The head of a reception robot, 1.6 kg, nods 20° each way about this level shaft. Measured from mid-length, two bearings of 8 mm bore carry it, each filling 29.1 to 34.1 mm on its side. The head hangs on two sheet arms, 2 mm thick with 4.5 mm holes, whose inner faces lie at ±46.5 mm; they must be clamped to the shaft. Between bearing and arm sit a clutch hub on one side and an angle sensor's rotor on the other. Both have D-shaped bores for an 8 mm shaft with a flat 3.3 mm from the axis, and both flats must face the same way. A visitor may twist the head about the vertical with 8 N m, or force its nod against a stop, which can put 210 N across the shaft at one arm. Two thousand robots a year take one each.

A hand, not the head's weight, loads this shaft. Over the arms' 95 mm spacing the 8 N m twist makes only 84 N at each end, so the 210 N from the stop decides. It acts 15.9 mm outside the bearing's centre and bends the 8 mm section to 66 MPa, so free-cutting steel is ample and cheap to turn.

I start from 10 mm bar and leave its middle as it comes. The ends are turned to 7.99 mm, and the shoulders at ±29.1 mm set the bearings' inner rings.

The shaft is 93 mm long, so its end faces meet both arms. An M4 thread, 9 mm deep in each end, clamps them.

The flats lie 3.3 mm from the axis and run 12.5 mm in from each end, stopping about where the bearing ends. Both are milled in one set-up, so hub and sensor agree on the head's angle.

CAD program (build123d, mm):

```python
"""Pivot shaft. It stands upright here: its axis is Z, with mid-length at z = 0, and both flats face +x."""

from build123d import *

PLATE = 3  # thickness of the yoke, the bracket that holds both bearings
BEARING_688 = (8, 10.6, 16, 5)
STUB_D = 7.99
YOKE_X = 30
TILT_FLANGE = 1.1  # flange of the F688 bearings
TILT_SHOULDER = YOKE_X + PLATE + TILT_FLANGE - BEARING_688[3]
FRAME_X, SHAFT_FLAT, SHAFT_FLAT_L, SHAFT_BAR = 46.5, 3.3, 12.5, 10  # inner face of the head frame's arms; the pivot shaft
X, Y, Z = Vector(1, 0, 0), Vector(0, 1, 0), Vector(0, 0, 1)
FAR = 600  # reaches past any piece


def facing(at, way, x=None):
    """The plane through a point whose normal points that way."""
    return Plane(Vector(at), x_dir=x or (Y if abs(Vector(way).X) > 0.5 and abs(Vector(way).Y) < 1e-6 else X if abs(Vector(way).X) < 1e-6 else Z), z_dir=way)


def slab(x=(-FAR, FAR), y=(-FAR, FAR), z=(-FAR, FAR)):
    """All that lies between these limits."""
    return Solid.make_box(*(abs(b - a) for a, b in (x, y, z)), Plane((min(x), min(y), min(z))))


def turned(*runs, arc=360, start=0):
    """A body of revolution about Z. Each run of (radius, height) is a polyline, or a smooth curve if it is a tuple. A third number rounds a corner."""
    edges, points = [], [[Vector(r, 0, z) for r, z, *_ in run] for run in runs]
    for run, these, following in zip(runs, points, points[1:] + points[:1]):
        edges += [Edge.make_spline(these)] if isinstance(run, tuple) else [Edge.make_line(a, b) for a, b in zip(these, these[1:])]
        if (these[-1] - following[0]).length > 1e-6:
            edges.append(Edge.make_line(these[-1], following[0]))
    section = Face(Wire(edges))
    for r, z, radius in (corner for run in runs for corner in run if len(corner) == 3):
        section = section.fillet_2d(radius, section.vertices().sort_by_distance((r, 0, z))[:1])
    return Solid.revolve(section, arc, Axis.Z).rotate(Axis.Z, start)


def tapped(at, way, size, depth):
    """A blind thread with the tap drill's run-out and point."""
    core, drilled = {3: 2.5, 4: 3.3, 5: 4.2}[size] / 2, depth + 0.6 * size
    return facing(at, way) * turned([(0, -1), (size / 2, -1), (size / 2, depth), (core, depth), (core, drilled), (0, drilled + 0.6 * core)])


SHAFT_END, SHAFT_THREAD = [(SHAFT_BAR / 2, TILT_SHOULDER), (STUB_D / 2, TILT_SHOULDER), (STUB_D / 2, FRAME_X - 0.4), (STUB_D / 2 - 0.4, FRAME_X)], 9

with BuildPart() as shaft:
    add(turned([(0, -FRAME_X), *[(r, -z) for r, z in SHAFT_END[::-1]], *SHAFT_END, (0, FRAME_X)]))
    for s in (-1, 1):
        add([slab(x=(SHAFT_FLAT, FAR), z=(s * (FRAME_X - SHAFT_FLAT_L), s * FAR)), tapped((0, 0, s * FRAME_X), -s * Z, 4, SHAFT_THREAD)], mode=Mode.SUBTRACT)

result = shaft.part
```
